Slim tube struts brace a helicopter's tail boom. Each end of a strut needs a fitting by which it is screwed to a flat face.

- Strut: aluminium tube, 10 mm outside and 8 mm inside. It ends 16 mm from the screw's axis.
- The strut's axis runs parallel to the flat face, 2.5 mm in front of it. One M4 screw goes through the fitting, square to the face.
- At the frame, the face reaches about 8 mm past the screw towards the strut. Beyond that the space is free.
- Load: 100 N along the strut, either way, from the tail in a 2 g landing.
- Engine vibration; up to 40 °C.
- The joint to the tube is never undone. 160 a year.

The fitting is a flattened eye on a plug, turned from 10 mm 6061-T6 bar to match the tube.

The strut's axis stands 2.5 mm off the face, while the bar's radius is 5 mm. So two flats are milled to leave an eye 5 mm thick. They run 12 mm past the screw, beyond the face's edge at 8 mm, and only then does the bar become round. One flat lies on the face, and the other seats the screw's head. Turned half round, the same piece serves the other side of the aircraft.

The 4.5 mm hole leaves about 25 mm² of metal beside it, and 100 N gives 4 MPa there.

A shoulder at 16 mm stops the tube. The plug behind it is 7.9 mm across and 18 mm long, and is bonded in with 0.05 mm of glue all round. Over some 430 mm² the load is 0.23 MPa, so the glue is hardly stressed.

CAD program (CadQuery, mm):

```python
"""Strut end."""

import cadquery as cq

STRUT_EYE = 16
CLEAR = {3: 3.4, 4: 4.5, 5: 5.5, 6: 6.6}
SIDES = (-1, 1)

STRUT_END = [(0, -6), (4, -6), (5, -5), (5, STRUT_EYE), (3.95, STRUT_EYE), (3.95, STRUT_EYE + 17.5), (3.5, STRUT_EYE + 18), (0, STRUT_EYE + 18)]

end = cq.Workplane("XZ").polyline(STRUT_END).close().revolve(360, (0, 0, 0), (0, 1, 0))

flats = (
    cq.Workplane("XY", origin=(0, 0, -6))
    .pushPoints([(s * 4.25, 0) for s in SIDES])
    .rect(3.5, 12)
    .extrude(STRUT_EYE - 4 + 6)
)
eye = cq.Workplane("YZ").circle(CLEAR[4] / 2).extrude(2.5, both=True)

result = end.cut(flats).cut(eye)
```
